Each track of a small crawler is driven by a worm gearbox bolted to the inside of the chassis wall, and a seat is needed between the two. Everything is centred on the output axis. The wall is 4 mm steel with a 40 mm shaft hole and four 9 mm holes on a 95 mm circle, at 45 degrees to the horizontal. The gearbox has a flat round face of 112 mm, a locating spigot 80 mm in diameter and 2.5 mm high, and four M8 threads that match the wall's holes. Peak output torque is 215 N m in either direction. Make 400 a year, for a place that gets mud and wash water.

The gearbox cannot sit on the bare wall: its 80 mm spigot is larger than the 40 mm shaft hole and would hold the face 2.5 mm off. The seat must take in the spigot and stiffen the thin wall around the bolts.

I use 6 mm S235 plate, laser cut and welded to the wall before coating. At 6 mm it is deeper than the spigot, and with the wall it puts 10 mm of steel under each bolt. The centre hole is 80.4 mm, so the spigot locates the gearbox. The outline is a 124 mm square with 15 mm corners, which leaves at least 6 mm round the 112 mm face for the weld.

Peak torque puts 215 / 0.0475 / 4 = 1.1 kN on each bolt, a light load for M8. The four 9 mm holes are drilled, and 2.8 mm of steel remains between each and the centre hole.

The model, in CadQuery:

```python
"""Reducer pad."""

import cadquery as cq

CLEAR = {3: 3.4, 4: 4.5, 5: 5.5, 6: 6.6, 8: 9, 10: 11, 12: 13.5}
PAD_T, PAD_SIZE = 6, 124
REDUCER_SPIGOT = 80
REDUCER_PCD = 95


result = (
    cq.Workplane("XY")
    .rect(PAD_SIZE, PAD_SIZE)
    .extrude(PAD_T)
    .edges("|Z")
    .fillet(15)
    .faces(">Z")
    .workplane(origin=(0, 0, PAD_T))
    .hole(REDUCER_SPIGOT + 0.4)
    .faces(">Z")
    .workplane(origin=(0, 0, PAD_T))
    .polarArray(REDUCER_PCD / 2, 45, 360, 4)
    .hole(CLEAR[8])
)
```
